In a robot's eye a servo closes the upper eyelid. This part passes the movement from the servo's arm to the lid's lever.

- Both levers are 16 mm long and parallel, and their axes are 44 mm apart. The lid must turn as far as the servo does.
- At either end it turns on a steel shoulder 2.49 mm across and 2.5 mm long, under a head of 4.4 mm.
- The levers swing 37° one way and 33° the other from square.
- The servo stalls at 0.38 N m, pushing or pulling.
- The lid may have no more than 0.5° of play from these joints.
- It runs dry, indoors, with a blink every few seconds.
- 20 a year.

Equal levers call for a rod exactly as long as the distance between the axes, so the eyes are 44 mm apart. Acetal runs dry on steel without bushes, and a flat rod can be laser-cut from sheet.

The holes are reamed to 2.53 mm. Two joints with 0.04 mm each give the lid the most play at 37°, where the 16 mm lever has its shortest arm: 0.08 / (16 x cos 37°) rad, or 0.36°, within the 0.5° allowed.

The largest push comes at 37°: 380 / (16 x cos 37°) = 30 N. Buckling decides the section. At 2 x 5.5 mm the second moment is 3.7 mm⁴, and with a modulus of 2,800 MPa the rod buckles at π² x 2,800 x 3.7 / 44² = 53 N. At 1.5 mm thick it would give way at about 22 N. Two millimetres also leaves 0.5 mm of side play on the 2.5 mm shoulder, so the rod can't jam. The 5.5 mm width covers the screw heads.

CAD program (FreeCAD, mm):

```python
"""Upper lid rod."""

import FreeCAD as App
import Part
from FreeCAD import Vector

LINK_T = 2
LINK_W = 5.5
LINK_HOLE = 2.53
LID_SERVO_Y = 44


def make_link(length):
    """A flat link along x, with an eye at each end."""
    r = LINK_W / 2
    outline = Part.Wire([
        Part.LineSegment(Vector(0, -r, 0), Vector(length, -r, 0)).toShape(),
        Part.Arc(Vector(length, -r, 0), Vector(length + r, 0, 0), Vector(length, r, 0)).toShape(),
        Part.LineSegment(Vector(length, r, 0), Vector(0, r, 0)).toShape(),
        Part.Arc(Vector(0, r, 0), Vector(-r, 0, 0), Vector(0, -r, 0)).toShape(),
    ])
    link = Part.Face(outline).extrude(Vector(0, 0, LINK_T))
    for x in (0, length):
        link = link.cut(Part.makeCylinder(LINK_HOLE / 2, LINK_T + 2, Vector(x, 0, -1)))
    return link


result = make_link(LID_SERVO_Y)
Part.show(result)
```
